A range sensor on a robot's turning head is bolted to two thin arms only 8 mm high, and needs a backing piece between, which supports its whole back and meets a sideways brush against a pipe wall before the sensor's ears do. The sensor's housing is 13 mm high; its two M3 holes are 37 mm apart, its ears end 22.25 mm from the middle, and ears, washers and screw heads stand 4.4 mm ahead of the backing. Keep within 35 mm either side of the middle; ten are wanted a year.

The piece is a light backing and a bumper, so 1 mm 5052 aluminium is enough, cut by laser and bent at both ends.

It is 15 mm high, which covers the 13 mm housing where the arms don't. Two 3.4 mm holes, 37 mm apart, let the sensor's own screws clamp it, so it needs no fasteners of its own. The flat is 47 mm long, which leaves room for washers and ears before the bends start.

Each end is bent ahead by 55 degrees as a wing 10 mm long. With half the sheet's thickness allowed for, the wings reach 10 x sin 55° - 0.5 + 0.5 x cos 55° = 8.0 mm ahead of the flat's front face, past the 4.4 mm of ear and screw head, and the whole bar is about 61 mm wide, so a wall at the side touches the wings first. A wall straight ahead still meets the sensor's housing first, which stands 13.5 mm ahead of the backing. The wings' corners are rounded to 1.5 mm, and each wing has a 2 mm hole.

The model, in build123d:

```python
"""Crossbar. The face against the arms is z = 0; the ends are bent ahead, toward +z."""

import math
from build123d import *

LOW = (Align.CENTER, Align.CENTER, Align.MIN)
SIDES = (-1, 1)  # left, right
M3_CLEAR = 3.4
SENSOR_HOLES = 37
CORNER_R = 1.5
BAR_H = 15
BAR_T = 1
BAR_FLAT = 49
WING, WING_ANGLE, WING_HOLE, WING_HOLE_AT = 10, 55, 2, 5.5


def polar(radius, degrees):
    return radius * math.cos(math.radians(degrees)), radius * math.sin(math.radians(degrees))


def bent_strip(points, thickness):
    """The section of a strip along that centre line, bent at an inside radius of one thickness."""
    with BuildSketch() as section:
        with BuildLine():
            FilletPolyline(*points, radius=1.5 * thickness)
            offset(amount=thickness / 2, side=Side.BOTH)
        make_face()
    return section.sketch


t, wing = BAR_T, polar(WING, WING_ANGLE)
ends = [Plane((s * (BAR_FLAT / 2 + wing[0]), 0, t / 2 + wing[1]), x_dir=(s * wing[0], 0, wing[1]), z_dir=(-s * wing[1], 0, wing[0])) for s in SIDES]
with BuildPart() as bar:
    with BuildSketch(Plane.XZ):
        add(bent_strip([(ends[0].origin.X, ends[0].origin.Z), (-BAR_FLAT / 2, t / 2), (BAR_FLAT / 2, t / 2), (ends[1].origin.X, ends[1].origin.Z)], t))
    extrude(amount=BAR_H / 2, both=True)
    with Locations(*(end.location for end in ends)):
        Box(t, BAR_H, 2 * t, align=(Align.MIN, Align.CENTER, Align.CENTER), mode=Mode.SUBTRACT)
        with Locations((WING_HOLE_AT - WING, 0)):
            Cylinder(WING_HOLE / 2, 2 * t, mode=Mode.SUBTRACT)
    fillet([e for e in bar.edges().filter_by(GeomType.LINE) if abs(e.center().Y) > BAR_H / 3 and e.center().Z > wing[1]], CORNER_R)
    with GridLocations(SENSOR_HOLES, 0, 2, 1):
        Cylinder(M3_CLEAR / 2, 2 * t, align=LOW, mode=Mode.SUBTRACT)

result = bar.part
```
